Design the piece that carries a drive wheel's shaft on the side of a robot's frame, 240 a year. All distances run outward from the outer face of a 5 mm steel rail, which has a 50.1 mm hole and four 9 mm holes on a 72 mm circle; a gearmotor with M8 threads on the same circle sits behind it. The shaft runs in two 6004 bearings (20 x 42 x 12 mm), at -4 to 8 mm and 31 to 43 mm, with a spacer between their inner rings, and a 25 x 42 x 7 mm seal belongs outside them. The wheel's hub begins at 71 mm, and from 33 mm on the rim leaves a round room of 130 mm diameter. The tyre loads the shaft with up to 976 N at 68 mm. Dirty water and detergent splash the outside.

The piece is round, so it is turned from 6061 aluminium, with four holes drilled in a jig. A 50 mm pilot centres it in the rail. The 90 mm flange is 10 mm thick, and M8 screws through flange and rail run on into the gearmotor, so one set of screws holds both.

The wheel load makes 976 × 68 = 66 N m at the rail. Screws 51 mm apart take that with about 650 N each. A 54 mm nose leaves 6 mm of wall round the outer bearing and ends at 52 mm, 19 mm short of the hub.

Both bearing seats are bored to 41.99 mm for a light press. A 37 mm bore between them forms the two shoulders, which is why the housing needs two chuckings. The outer seat runs on to take the seal, so bearing and seal share one bore. Black anodising protects the outside, and the seats are masked.

CAD program (CadQuery, mm):

```python
"""Bearing housing. For two 6004 bearings and a lip seal"""

import cadquery as cq

BEARING_Z = (-4, 31)
BEARING_D = 42
BEARING_W = 12
HOUSING_BORE = 41.99
HOUSING_PCD = 72
HOUSING_PILOT = 50
HOUSING_R = 45
HOUSING_FLANGE = 10
HOUSING_NOSE = (27, 52)

HOUSING_PROFILE = [
    (BEARING_D / 2 + 0.5, BEARING_Z[0]),
    (HOUSING_PILOT / 2 - 0.5, BEARING_Z[0]),
    (HOUSING_PILOT / 2, BEARING_Z[0] + 0.5),
    (HOUSING_PILOT / 2, 0),
    (HOUSING_R - 0.5, 0),
    (HOUSING_R, 0.5),
    (HOUSING_R, HOUSING_FLANGE - 0.5),
    (HOUSING_R - 0.5, HOUSING_FLANGE),
    (HOUSING_NOSE[0], HOUSING_FLANGE),
    (HOUSING_NOSE[0], HOUSING_NOSE[1] - 1),
    (HOUSING_NOSE[0] - 1, HOUSING_NOSE[1]),
    (BEARING_D / 2 + 0.6, HOUSING_NOSE[1]),
    (HOUSING_BORE / 2, HOUSING_NOSE[1] - 1),
    (HOUSING_BORE / 2, BEARING_Z[1]),
    (BEARING_D / 2 - 2.5, BEARING_Z[1]),
    (BEARING_D / 2 - 2.5, BEARING_Z[0] + BEARING_W),
    (HOUSING_BORE / 2, BEARING_Z[0] + BEARING_W),
    (HOUSING_BORE / 2, BEARING_Z[0] + 0.5),
]

housing = cq.Workplane("XZ").polyline(HOUSING_PROFILE).close().revolve(360, (0, 0, 0), (0, 1, 0))

holes = (
    cq.Workplane("XY")
    .polarArray(HOUSING_PCD / 2, 45, 360, 4)
    .circle(9 / 2)
    .extrude(HOUSING_FLANGE)
)

result = housing.cut(holes)
```
